This part forms the wrist-side corner of a robot hand's palm, under the thumb. It carries the rear bearing of the thumb's swivel and ties the hand's back plate to its palm cover.

Axes: u from the wrist pivot to the fingers, v toward the thumb, w from the back into the palm.

- Back plate: w 0 to 2.5, edge at v 38, reaching back to u -9.
- Palm cover: w 32 to 34.5, edge at v 28.5.
- Palm frame: its rear face is at u 4, from v 11.5 to 37.5 and w 2.5 to 13, or to w 17.5 beyond v 29.
- Swivel axis: v 38, w 28. The bearing is 7 mm outside and 2 mm wide; its 8.2 mm flange has its rear face at u 4. A 4 mm shaft goes on to u -11.2, into an 11 mm angle sensor whose front face is at u -9.
- The wrist needs everything below v 10.
- Tendon sheaths for the thumb and index finger run along u past the cap. Their guard tubes reach out to v 19.6 and down to w 15.9.

The bearing carries about 10 N. The cap also shares, with the frame's own joints, up to 470 N of wrist thrust along u that enters the cover. Visitors' hands touch it. We build ten hands a year.

The faces that this part joins lie square to u or along it, so it is an outline milled through a 13 mm block of 6061, from u -9 to 4. Two more set-ups tap it for the covers and mill the steps that these lie in, whose inside corners are sharp. A cutter along u would leave a radius there, and the back plate's edge has only 0.1 mm to spare.

The outline steps in at w 2.5 for the back plate and at w 32 for the palm cover. The outer side is rounded out to v 51.5, as people grip it there. Left sharp, the edges round both end faces and the lip at w 0, which would come to 68°, could cut a visitor's hand. So they are chamfered by 0.4 mm, with a file where no cutter reaches.

The bearing seat is bored right through at 6.99 mm, a light press on the 7 mm ring. The flange stops on the front face, and the same bore lets the shaft through to the sensor on the rear face. More than 4 mm of metal is left all round the seat.

Two M3 threads take the back plate and two M2 threads the cover. Two M3 clearance holes run the whole depth, so that long screws clamp the cap to the frame.

The part in build123d (millimetres):

```python
"""Corner cap. Carries the swivel's rear bearing and ties back plate and palm cover together."""

from build123d import *

PITCH = {1.6: 0.35, 2: 0.4, 2.5: 0.45, 3: 0.5, 4: 0.7, 5: 0.8, 6: 1}
CLEARANCE = {1.6: 1.7, 2: 2.2, 2.5: 2.7, 3: 3.2, 4: 4.3, 5: 5.3, 6: 6.6}
LEAD_IN = 0.3
TIGHT = 0.02
SEAM = 0.2
BEARINGS = JOINT_BEARING, KNUCKLE_BEARING, HEEL_BEARING, SWIVEL_BEARING, PIVOT_BEARING, STEM_BEARING = (3, 6, 2.5), (3, 7, 3), (4, 7, 2), (4, 9, 2.5), (4, 13, 5), (6, 13, 5)
PLATE = 2.5
PALM_W = 32
EDGE = 0.4
THUMB_EDGE = 38
LUG_R = 9
HEEL = 4
CORNER_SCREWS = [(-2.7, 33), (-2.7, 25.4)]
HEEL_SCREWS = [(32.5, 14), (15, 8)]  # (v, w)
CAP_SCREWS = [(0.5, 24.5), (-5.5, 24.5)]
CAP_TOP, CAP_FOOT = 51.5, 11.5
SWIVEL = (38, 28)
SWIVEL_R = 8.5
X = Vector(1, 0, 0)
Z = Vector(0, 0, 1)
JOINT_SEAT, KNUCKLE_SEAT, HEEL_SEAT, SWIVEL_SEAT, PIVOT_SEAT, STEM_SEAT = (outside - TIGHT / 2 for _, outside, _ in BEARINGS)
GUARD_V = THUMB_EDGE + SEAM / 2


def turned(profile):
    """The solid that a list of (radius, z) sweeps about Z."""
    return Solid.revolve(Face(Wire.make_polygon([(r, 0, z) for r, z in profile])), 360, Axis.Z)


def holes(points, along, profile):
    """Holes that enter at the points; the profile is (radius, depth) from the mouth on."""
    with Locations(*[Plane(p, z_dir=along) for p in points]):
        add(turned([(0, profile[0][1]), *profile, (0, profile[-1][1])]), mode=Mode.SUBTRACT)


def drilled(points, along, d, depth):
    holes(points, along, [(d / 2, 0), (d / 2, depth)])


def seat(points, along, d, depth, both=False):
    """Reamed through, with a lead-in at the mouth or at both ends."""
    far = [(d / 2, depth - LEAD_IN), (d / 2 + LEAD_IN, depth)] if both else [(d / 2, depth)]
    holes(points, along, [(d / 2 + LEAD_IN, 0), (d / 2, LEAD_IN), *far])


def tapped(points, along, d, depth):
    """A blind thread, drilled two pitches deeper."""
    core = (d - PITCH[d]) / 2
    holes(points, along, [(d / 2, 0), (d / 2, depth), (core, depth), (core, depth + 2 * PITCH[d])])


def level(points, z):
    return [(*p, z) for p in points]


def station(x, points):
    return [(x, *p) for p in points]


def corners(sketch, *points):
    return [sketch.vertices().sort_by_distance((*p, 0))[0] for p in points]


crown = SWIVEL[1] + SWIVEL_R
with BuildPart() as part:
    with BuildSketch(Plane.YZ.offset(-LUG_R)) as outline:
        with BuildLine():
            Polyline((SWIVEL[0], crown), (31, crown), (31, PALM_W), (20, PALM_W), (20, 15), (CAP_FOOT, 15), (CAP_FOOT, PLATE), (GUARD_V, PLATE), (GUARD_V, EDGE), (GUARD_V + EDGE, 0))
            TangentArc((CAP_TOP, 20), (GUARD_V + EDGE, 0), tangent=(0, -1))
            Line((CAP_TOP, 20), (CAP_TOP, crown - CAP_TOP + SWIVEL[0]))
            TangentArc((CAP_TOP, crown - CAP_TOP + SWIVEL[0]), (SWIVEL[0], crown), tangent=(0, 1))
        make_face()
        fillet(corners(outline, (20, 15), (31, crown)), 3.5)
    extrude(amount=LUG_R + HEEL, dir=X)
    ends = part.edges().group_by(Axis.X)
    chamfer([*ends[0], *ends[-1]], EDGE)  # for people's hands; the holes come later and keep their mouths
    seat([(HEEL, *SWIVEL)], -X, HEEL_SEAT, LUG_R + HEEL)
    drilled(station(HEEL, HEEL_SCREWS), -X, CLEARANCE[3], LUG_R + HEEL)
    tapped(level(CORNER_SCREWS, PLATE), Z, 3, 6.5)
    tapped(level(CAP_SCREWS, PALM_W), -Z, 2, 4.5)

result = part.part
```
